This is the body of a small air-driven rotary actuator, 5,000 a year, used indoors and kept light. Measure x and y from its middle and z from its underside, in mm. The output shaft lies along y at z 31.8: a 20.6 pinion, a 22.2 front bushing from y 7.5 outward, standing 1.6 proud of the front face at y 17.4, and a 12.74 press-fit rear bushing whose 15 flange backs on y -9. A set screw (No. 6-32) from above locks the front bushing at x -6.35, y 12.7. A 12.7 rack slides along x at z 18 on a loose support, 25.7 by 14.9, its back 11.8 below the rack's axis. Cylinder lips, 24.64 across, seat at x ±19.25, each under a ring with three No. 6-32 screws on a 30 circle, two above; the ring's face is at x ±20.75 and must stay clear. Customers use No. 10 or 1/4-20 screws at x ±15.875, z 31.8 from either face, and four No. 10-24 underneath on a 25.4 square. The front bushing carries 1,964 N.

I mill it from extruded 6061-T6 bar, 41.1 × 34.8 × 46 mm, and anodise it. At 5,000 a year a casting tool wouldn't pay, since every seat needs boring anyway.

The shaft's bores step down from the front so that they can be cut in line: 22.2 mm, then a 21.2 mm chamber, then 12.7 mm. The first step is the front bushing's 0.5 mm shoulder, and the chamber clears the pinion by 0.3 mm a side.

The rack passage is 21 mm across. The support's pocket is 26 × 15 mm and its floor lies 1.3 mm below the passage, so its end walls hold the support. Recesses of 24.7 mm, 1.3 mm deep, centre the cylinder lips.

The mounting holes are threaded 1/4-20 from both ends, and their 5.1 mm core passes a No. 10 screw. Their counterbores leave only 0.56 mm to the front seat, 0.26 mm at its chamfered mouth, 0.35 mm to the upper ring screws and under 0.5 mm to the end faces. I accept that, because those places are given.

The part in CadQuery (millimetres):

```python
"""Block."""

from math import cos, radians, sin
import cadquery as cq

INCH = 25.4
# Threads: major diameter, core drill
UNC_6 = 3.5, 2.7  # No. 6-32 UNC
UNC_10 = 4.83, 3.8  # No. 10-24 UNC
UNC_QUARTER = 6.35, 5.1  # 1/4-20 UNC
LEAD_IN = 0.3  # chamfer of bores and of what goes into them
THREAD_MOUTH = 0.25  # chamfer of tapped holes
SHAFT_Z = 31.8
CYLINDER_Z = 18
BLOCK_L, BLOCK_W, BLOCK_H, BLOCK_EDGE = 41.1, 34.8, 46, 0.2
FRONT_SEAT_D, REAR_SEAT_D = 7 / 8 * INCH, INCH / 2
THRUST_Y = 7.5  # inner faces of both bushings
CHAMBER_D, CHAMBER_FLOOR_Y = 21.2, -9  # clears the pinion's tips on worn bushings, and leaves the front bushing its shoulder
PASSAGE_D, PASSAGE_CHAMFER = 21, 0.5
BED_L, BED_W, BED_R, BED_FLOOR = 26, 15, 5.5, 11.8  # pocket of the rack support, its floor below the cylinder axis
RECESS_D, RECESS_DEPTH = 24.7, 1.3  # centres the tube's lip and the ring's spigot
MOUNT_PITCH, MOUNT_CBORE_D, MOUNT_CBORE_DEPTH = 1.25 * INCH, 8.4, 5  # for No. 10 socket screws, ASME B18.3
MOUNT_THREAD_L = 9.5  # 1/4-20 UNC from each counterbore
FOOT_PITCH, FOOT_THREAD_L, FOOT_DRILL_L = INCH, 9.5, 12.5  # four No. 10-24 UNC holes in the underside
BOLT_CIRCLE, BOLT_ANGLES = 30, (60, 180, 300)  # retainer screws, from twelve o'clock
BOLT_THREAD_L, BOLT_DRILL_L = 7.7, 9.2
SET_SCREW_AT = (-6.35, 12.7)
SET_THREAD_L = 8.5  # runs out in the front seat
SUPPORT_H = 6.8


def polar(radius, angle):
    return radius * cos(radians(angle)), radius * sin(radians(angle))


BOLTS = [polar(BOLT_CIRCLE / 2, angle) for angle in BOLT_ANGLES]  # (up, across) from the cylinder axis
MOUNTS = [(0, -MOUNT_PITCH / 2), (0, MOUNT_PITCH / 2)]  # (up, across) from the shaft
FEET = [(x * FOOT_PITCH / 2, y * FOOT_PITCH / 2) for x in (-1, 1) for y in (-1, 1)]


def on_cylinder(side, x):
    """A place on the right (1) or left (-1) cylinder: z points outward, x up."""
    return cq.Workplane(cq.Plane((side * x, 0, CYLINDER_Z), (0, 0, 1), (side, 0, 0)))


def on_shaft(y, way=1):
    """A place on the shaft: z points to the front (1) or the rear (-1), x up."""
    return cq.Workplane(cq.Plane((0, way * y, SHAFT_Z), (0, 0, 1), (0, way, 0)))


def tapped_holes(body, place, points, thread, length, drilled):
    """Chamfered threads at their major diameter and the core holes beyond them, from z = 0 down."""
    d, drill = thread
    return (
        body.copyWorkplane(place)
        .pushPoints(points)
        .cskHole(d, d + 2 * THREAD_MOUTH, 90, length)
        .copyWorkplane(place)
        .pushPoints(points)
        .hole(drill, drilled)
    )


# The rack support's pocket: a flat floor between two round flanks
bed = (
    cq.Workplane("XY")
    .box(BED_L, BED_W, SUPPORT_H, centered=(True, True, False))
    .edges("|X and <Z")
    .fillet(BED_R)
    .translate((0, 0, CYLINDER_Z - BED_FLOOR))
)

block = (
    cq.Workplane("XY")
    .box(BLOCK_L, BLOCK_W, BLOCK_H, centered=(True, True, False))
    .edges()
    .chamfer(BLOCK_EDGE)
)
# Front seat, gear chamber and rear seat, in line
block = (
    block.copyWorkplane(on_shaft(BLOCK_W / 2))
    .cskHole(FRONT_SEAT_D, FRONT_SEAT_D + 2 * LEAD_IN, 90, BLOCK_W / 2 - THRUST_Y)
    .copyWorkplane(on_shaft(BLOCK_W / 2))
    .hole(CHAMBER_D, BLOCK_W / 2 - CHAMBER_FLOOR_Y)
    .copyWorkplane(on_shaft(CHAMBER_FLOOR_Y))
    .cskHole(REAR_SEAT_D, REAR_SEAT_D + 2 * LEAD_IN, 90, BLOCK_W)
    .copyWorkplane(on_shaft(BLOCK_W / 2, -1))
    .cskHole(REAR_SEAT_D, REAR_SEAT_D + 2 * BLOCK_EDGE, 90, BLOCK_W / 2 + CHAMBER_FLOOR_Y)
)
# Rack passage, and the closed pocket in its floor that holds the support
block = block.copyWorkplane(on_cylinder(1, BLOCK_L / 2)).hole(PASSAGE_D, BLOCK_L).cut(bed)
for side, end in ((1, ">X"), (-1, "<X")):
    # Cylinder flange
    block = (
        block.copyWorkplane(on_cylinder(side, BLOCK_L / 2))
        .hole(RECESS_D, RECESS_DEPTH)
        .faces(end)
        .edges("%CIRCLE")
        .chamfer(LEAD_IN)
        .copyWorkplane(on_cylinder(side, BLOCK_L / 2 - RECESS_DEPTH))
        .cskHole(PASSAGE_D, PASSAGE_D + 2 * PASSAGE_CHAMFER, 90, BLOCK_L / 2)
    )
    block = tapped_holes(block, on_cylinder(side, BLOCK_L / 2), BOLTS, UNC_6, BOLT_THREAD_L, BOLT_DRILL_L)
    # Mounting holes beside the shaft
    block = (
        block.copyWorkplane(on_shaft(BLOCK_W / 2, side))
        .pushPoints(MOUNTS)
        .hole(MOUNT_CBORE_D, MOUNT_CBORE_DEPTH)
    )
    block = tapped_holes(
        block, on_shaft(BLOCK_W / 2 - MOUNT_CBORE_DEPTH, side), MOUNTS, UNC_QUARTER, MOUNT_THREAD_L, BLOCK_W / 2
    )
underside = cq.Workplane(cq.Plane((0, 0, 0), (1, 0, 0), (0, 0, -1)))
block = tapped_holes(block, underside, FEET, UNC_10, FOOT_THREAD_L, FOOT_DRILL_L)
top = cq.Workplane("XY", origin=(0, 0, BLOCK_H))
block = tapped_holes(block, top, [SET_SCREW_AT], UNC_6, SET_THREAD_L, SET_THREAD_L)

result = block
```
